Cover for the right-hand battery box of a combat robot; one a year.

The box is steel, 461 × 116 mm outside. At each end a flange turns outward by 18 mm, level with the rim. Measured from the box's middle, the flanges hold M5 nuts at 240.5 mm fore and aft and 28 mm to each side.

The cover must:
- close the top and keep debris out along the sides;
- hold the batteries down through foam. If the robot lands upside down they push up with 450 N, spread along the length;
- stay within 65 mm of the centre line on both sides, because a gearbox and a ram are there;
- clear two screw heads on one side wall. They stand out 2.2 mm, and the higher one's top edge is 21 mm below the rim;
- come off from above.

The fixings are only at the ends, so the cover has to bridge 481 mm under the batteries' push. That load bends it with 450 × 481 / 8 = 27 N m. A flat 2 mm sheet would see about 325 MPa and stay bent. With a skirt folded down each long side, 16 mm deep overall, the stress is about 93 MPa and the bow under 1 mm. Ordinary DC01 sheet can take that, and it folds easily.

The skirts also shield the joint along the sides. They end 14 mm below the rim, 7 mm above the nearest screw head. Each stands 2.5 mm off the box wall: 2 mm for the inside bend radius, so the rim does not catch in it, and 0.5 mm of play. The lid is 125 mm wide in all, which leaves 2.5 mm to the limit on each side.

It is 497 mm long to cover both flanges. Four 5.5 mm holes take M5 screws from above.

The part in build123d (millimetres):

```python
"""Right lid."""

from build123d import *

Z = Vector(0, 0, 1)
SIDES = (-1, 1)  # right, left
ON_BASE = (Align.CENTER, Align.CENTER, Align.MIN)
CLEAR = {3: 3.4, 4: 4.5, 5: 5.5, 6: 6.6, 8: 9}  # clearance holes
BOX_L = 461
BOX_W = 116
SHEET, SHEET_R, BOX_LIP, LID_SKIRT, LID_PLAY = 2, 2, 18, 16, 0.5
LID_L, LID_W = BOX_L + 2 * BOX_LIP, BOX_W + 2 * (LID_PLAY + SHEET + SHEET_R)
LID_SCREWS = [(i * (BOX_L / 2 + 10), j * 28) for i in SIDES for j in SIDES]


def rod(start, way, d, length, mode=Mode.ADD):
    with Locations(Plane(Vector(start), z_dir=way)):
        Cylinder(d / 2, length, align=ON_BASE, mode=mode)


def bore(start, way, d, length):
    rod(start, way, d, length, Mode.SUBTRACT)


def folded(plane, outline, inner_corners, outer_corners, width):
    """Extrudes a sheet-metal section, with its bends rounded."""
    with BuildSketch(plane) as section:
        Polygon(*outline, *[(-u, v) for u, v in outline[::-1]], align=None)
        for corners, radius in ((inner_corners, SHEET_R), (outer_corners, SHEET_R + SHEET)):
            fillet([section.vertices().sort_by_distance((s * outline[k][0], outline[k][1]))[0] for k in corners for s in SIDES], radius)
    extrude(section.sketch, width / 2, both=True)


studs = []

w = LID_W / 2
with BuildPart() as cover:
    folded(Plane.YZ, [(w - SHEET, 0), (w - SHEET, SHEET - LID_SKIRT), (w, SHEET - LID_SKIRT), (w, SHEET)], [0], [3], LID_L)
    for x, y in LID_SCREWS:
        bore((x, y, 0), Z, CLEAR[5], SHEET)
    for x, y in studs:
        bore((x, y, 0), Z, 5, SHEET)

result = cover.part
```
